- A motor's tail stands out through the rear sheet of a benchtop machine. This part covers it, so that nobody touches the motor or catches it in transport.
- Datum: the rear sheet's outer face and the motor's axis.
- The motor is 57 mm square and stands out 38 mm. It passes through an opening 61 mm wide and 60 mm high.
- M4 threads lie behind the sheet, on the vertical line through the axis: one 57.5 mm above it, one 48.5 mm below.
- The sheet ends 71 mm above the axis and 76 mm below it.
- Indoor use. The machine is lifted and moved by van, so the cover gets knocked and gripped.
- It comes off from behind with a hex key.
- Quantity: 200 a year.

A five-sided box is wanted, with a rim for two screws. It is laser-cut from 1.5 mm DC01 and folded from one blank. The rear wall, top, bottom and two rims form a hat section, and two flaps fold in from the rear wall as sides. The flanges nearly meet at the corners, so no weld is needed.

The box is 70 mm wide, 73 mm high and 50 mm deep. Inside, it leaves 5 mm beside the motor and 10.5 mm behind its tail. The threads aren't symmetrical about the motor, so the box is centred between them, 4.5 mm above the axis. That leaves 2 mm below the motor and 11 mm above, and makes the cover the same either way up.

Each rim is 25 mm high with one 4.5 mm hole, clear of the box wall for the key. Powder coating protects the sheet against scratches and rust.

Square outer corners on the rims could cut a hand that grips the cover, so all four are rounded to 5 mm. For the same reason, all laser-cut edges are deburred ahead of coating.

The part in FreeCAD (millimetres):

```python
"""Motor cover. A hat section with two flaps, over the motor's tail.

The origin lies on the rear sheet's outer face, 4.5 mm above the motor's axis; x points away from the sheet, and z up.
TOP, BLUE_Z, TIE_Z and BLUE_SCREW_Z are heights above the bench.
"""

import math

import FreeCAD as App
import Part
from FreeCAD import Vector

COVER_T = 1.5
TOP = 512
TIE_BAR = (12, 20)
BLUE_Z = 445.5
BLUE_SIZE = (50, 70, 73)
BLUE_FLANGE = 25
BLUE_CORNER = 5
CLEAR = {3: 3.4, 4: 4.5, 5: 5.5, 6: 6.6, 8: 9}
X, Y, Z = Vector(1, 0, 0), Vector(0, 1, 0), Vector(0, 0, 1)
BOTH = (-1, 1)


def span(half, middle=0):
    return middle - half, middle + half


def slab(x, y, z):
    """A block between limits."""
    return Part.makeBox(*(max(v) - min(v) for v in (x, y, z)), Vector(min(x), min(y), min(z)))


def beside(path, t, normal):
    """The path moved t to its left, seen against the normal."""
    normals = [normal.cross(b - a).normalize() for a, b in zip(path, path[1:])]
    return [p + (m + n) * (t / (1 + m.dot(n))) for p, m, n in zip(path, normals[:1] + normals, normals + normals[-1:])]


def rounded(points, radii):
    """A face with square corners, each rounded to its own radius."""
    corners = []
    for k, (p, r) in enumerate(zip(points, radii)):
        u = (points[k - 1] - p).normalize()
        v = (points[(k + 1) % len(points)] - p).normalize()
        corners.append((p + u * r, p + (u + v) * (r * (1 - math.sqrt(0.5))), p + v * r))
    edges = []
    for r, (start, middle, end), following in zip(radii, corners, corners[1:] + corners[:1]):
        if r:
            edges.append(Part.Arc(start, middle, end).toShape())
        edges.append(Part.LineSegment(end, following[0]).toShape())
    return Part.Face(Part.Wire(edges))


def folded(path, t, normal):
    """The section of a sheet folded along a path, with the metal to its left and an inside radius of one thickness."""
    right, left = path, beside(path, t, normal)
    right_r, left_r = [0], [0]
    for k in range(1, len(right) - 1):
        turns_left = (right[k] - right[k - 1]).cross(right[k + 1] - right[k]).dot(normal) > 0
        right_r.append(t + t * turns_left)
        left_r.append(t + t * (not turns_left))
    right_r.append(0)
    left_r.append(0)
    return rounded(right + left[::-1], right_r + left_r[::-1])


TIE_Z = TOP - 2 * COVER_T - 0.5 - TIE_BAR[1] / 2
BLUE_SCREW_Z = (2 * BLUE_Z - TIE_Z, TIE_Z)

out, (y, z), rim = BLUE_SIZE[0], (v / 2 for v in BLUE_SIZE[1:]), BLUE_SIZE[2] / 2 + BLUE_FLANGE
bend = 2 * COVER_T + 0.3

hat_path = [(COVER_T, -rim), (COVER_T, -z), (out, -z), (out, z), (COVER_T, z), (COVER_T, rim)]
hat = folded([Vector(a, bend - y, b) for a, b in hat_path], COVER_T, -Y).extrude(Y * (2 * (y - bend)))
flap_path = [(0, -y), (out, -y), (out, y), (0, y)]
flaps = folded([Vector(a, b, bend - z) for a, b in flap_path], COVER_T, Z).extrude(Z * (2 * (z - bend)))

flanges = []
for s in BOTH:  # the flanges grow to close the corners
    flanges.append(slab((0, out - bend), (s * (y - COVER_T), s * y), span(z)))
    flanges.append(slab((bend, out - bend), span(y - COVER_T - 0.3), (s * (z - COVER_T), s * z)))
part = hat.multiFuse([flaps] + flanges).removeSplitter()

for h in BLUE_SCREW_Z:
    part = part.cut(Part.makeCylinder(CLEAR[4] / 2, COVER_T + 2, Vector(-1, 0, h - BLUE_Z), X))

# the rims' outer corners, safe to grip; all cut edges are deburred before coating
corners = [
    e for e in part.Edges
    if abs(abs(e.CenterOfMass.z) - rim) < 1e-4 and abs(abs(e.CenterOfMass.y) - (y - bend)) < 1e-4
]
result = part.makeFillet(BLUE_CORNER, corners)
Part.show(result)
```
